A micro servo's case needs a floor that closes it, holds its circuit board still and lets the lead out. Measured from the centre of its underside, it meets a 13.5 x 6.2 mm shell at 4.0; the board, 12 x 4.8 x 0.4 mm with its corners (-, +) and (+, -) cut off by 1.8 mm, has its underside at 0.9, with pin tails down to 0.7, and is held from above by two posts at the corners (-, -) and (+, +), whose pegs stand in its notches of 0.5 mm radius and end at 0.98. A soft grommet, 2.1 mm wide and 1.45 mm high at its neck, leaves at the -x end under the seam, one 0.8 mm screw enters from below at (5.9, -2.05), and another comes down at (-5.9, 2.05) with its tip at 1.8 and may pull with 15 N; dust and changing humidity are normal, and the yearly need is 200,000.

The board needs clamping without screws of its own. Two 1 mm square ledges stand under the corners where the posts press. Boards come 0.36 to 0.44 mm thick, so flat ledges at 0.92, which nip a board of exactly 0.4 mm by 0.02 mm, would leave a thin one 0.02 mm loose, and would nip a thick one by 0.06 mm and could hold the seam open. The ledges' tops therefore lie at 0.80, and each carries a pointed ridge up to 1.00, 0.15 mm wide at its foot, 0.6 mm long and 0.2 mm in from the ledge's edge toward the middle of the case, clear of the notch; every board crushes the ridges by 0.06 to 0.14 mm. The thickest board flattens them to a width of 0.105 mm. With about 50 MPa for moist PA6, that takes some 2 x 0.6 x 0.105 x 50 = 6 N, less than one screw's 15 N, so the seam closes. The 0.55 mm floor stays 0.15 mm below the pin tails.

The shell is injection moulded in PA6, which accepts a formed thread. PA6 swells as it takes up moisture, so the shells are conditioned in room air before assembly, and the sizes hold for that state. It pulls straight: walls have 0.6° of draft, and the grommet's notch is open to the rim, so no slide is needed. The notch is 2.1 mm wide but only 1.2 mm deep, which squeezes the neck by 0.25 mm onto the lead.

The descending screw forms its thread in a 0.65 mm pilot hole. About 1.8 mm of full engagement gives 15 / (π x 0.8 x 1.8) = 3.3 MPa in shear. That corner has a stouter column than the one the other screw merely passes. The rim is chamfered inside to lead in the board and posts.

The part in CadQuery (millimetres):

```python
"""Bottom shell."""

import cadquery as cq

CASE_L, CASE_W, CASE_H = 13.5, 6.2, 16.0
BOTTOM_H = 4.0
BOSS_H = 0.2
CORNER_R, BASE_EDGE_R = 0.45, 0.3
WALL = 0.55
FLOOR = 0.55
INNER_R, FLOOR_R = 0.25, 0.15
DRAFT = 0.6
LID_TOP = CASE_H - BOSS_H
ROOM_L, ROOM_W = CASE_L - 2 * WALL, CASE_W - 2 * WALL
SCREW_X, SCREW_Y = 5.9, 2.05
SCREW_L = 14.0
SCREW_PITCH = 0.25
SCREW_CLEAR, PILOT_D, PILOT_SPARE = 0.85, 0.65, 0.55
COLUMN_R, THREAD_BOSS_R = 0.7, 0.8  # where a screw passes, and where it forms its thread
TOP_SCREW, BOTTOM_SCREW = (-SCREW_X, SCREW_Y), (SCREW_X, -SCREW_Y)
LEAD_IN = 0.08
BOARD_Z = 0.9
LEDGE, LEDGE_GAP = 1.0, 0.1  # the gap is that under a board of 0.4
LEDGE_TOP = BOARD_Z - LEDGE_GAP
RIDGE_L, RIDGE_W, RIDGE_H, RIDGE_IN = 0.6, 0.15, 0.2, 0.2  # crushed by every board, from 0.36 to 0.44 thick
NECK_W = 2.1
NECK_H = 1.2
GROMMET_X = -CASE_L / 2
POST_CORNERS = (-1, 1)  # the diagonal that has no screws

shell = (
    cq.Workplane("XY", origin=(0, 0, BOTTOM_H))
    .placeSketch(cq.Sketch().rect(CASE_L, CASE_W).vertices().fillet(CORNER_R))
    .extrude(-BOTTOM_H, taper=DRAFT)
    .faces("<Z")
    .edges()
    .fillet(BASE_EDGE_R)
)

# The inside of the case, with a screw column in two opposite corners; that of the upper screw is stouter
x, y = ROOM_L / 2, ROOM_W / 2
shell = (
    shell.moveTo(-SCREW_X + THREAD_BOSS_R, y)
    .lineTo(x - INNER_R, y)
    .tangentArcPoint((x, y - INNER_R), relative=False)
    .lineTo(x, -SCREW_Y + COLUMN_R)
    .lineTo(SCREW_X, -SCREW_Y + COLUMN_R)
    .tangentArcPoint((SCREW_X - COLUMN_R, -SCREW_Y), relative=False)
    .lineTo(SCREW_X - COLUMN_R, -y)
    .lineTo(-x + INNER_R, -y)
    .tangentArcPoint((-x, -y + INNER_R), relative=False)
    .lineTo(-x, SCREW_Y - THREAD_BOSS_R)
    .lineTo(-SCREW_X, SCREW_Y - THREAD_BOSS_R)
    .tangentArcPoint((-SCREW_X + THREAD_BOSS_R, SCREW_Y), relative=False)
    .close()
    .cutBlind(FLOOR - BOTTOM_H, taper=DRAFT)
)
shell = shell.edges(
    cq.selectors.BoxSelector((-CASE_L, -CASE_W, FLOOR - LEAD_IN), (CASE_L, CASE_W, FLOOR + LEAD_IN))
).fillet(FLOOR_R)

# Lead-in for the board and the posts
rim = ((CASE_L - WALL) / 2, (CASE_W - WALL) / 2)
shell = (
    shell.faces(">Z")
    .edges(cq.selectors.BoxSelector((-rim[0], -rim[1], BOTTOM_H - LEAD_IN), (*rim, BOTTOM_H + LEAD_IN)))
    .chamfer(LEAD_IN)
)

# Ledges with pointed ridges that clamp the board against the feet of the posts
for s in POST_CORNERS:
    ledge_y = s * (ROOM_W - LEDGE) / 2
    ledge = cq.Workplane("XY", origin=(s * (ROOM_L - LEDGE) / 2, ledge_y, FLOOR)).box(
        LEDGE, LEDGE, LEDGE_TOP - FLOOR, centered=(True, True, False)
    )
    ridge = (
        cq.Workplane("XZ", origin=(s * (ROOM_L / 2 - LEDGE + RIDGE_IN), ledge_y, LEDGE_TOP))
        .polyline([(-RIDGE_W / 2, 0), (RIDGE_W / 2, 0), (0, RIDGE_H)])
        .close()
        .extrude(RIDGE_L / 2, both=True)
    )
    shell = shell.union(ledge).union(ridge)

# Notch of the grommet
shell = shell.cut(
    cq.Workplane("XY", origin=(GROMMET_X, 0, BOTTOM_H - NECK_H)).box(
        4 * WALL, NECK_W, NECK_H, centered=(True, True, False)
    )
)

# Way of the lower screw; pilot hole of the upper one
shell = (
    shell.pushPoints([BOTTOM_SCREW])
    .hole(SCREW_CLEAR)
    .pushPoints([TOP_SCREW])
    .circle(PILOT_D / 2)
    .cutBlind(-(BOTTOM_H - (LID_TOP - SCREW_L) + PILOT_SPARE))
    .cut(
        cq.Workplane(
            obj=cq.Solid.makeCone(
                PILOT_D / 2, SCREW_CLEAR / 2, SCREW_PITCH, cq.Vector(*TOP_SCREW, BOTTOM_H - SCREW_PITCH)
            )
        )
    )
)

result = shell
```
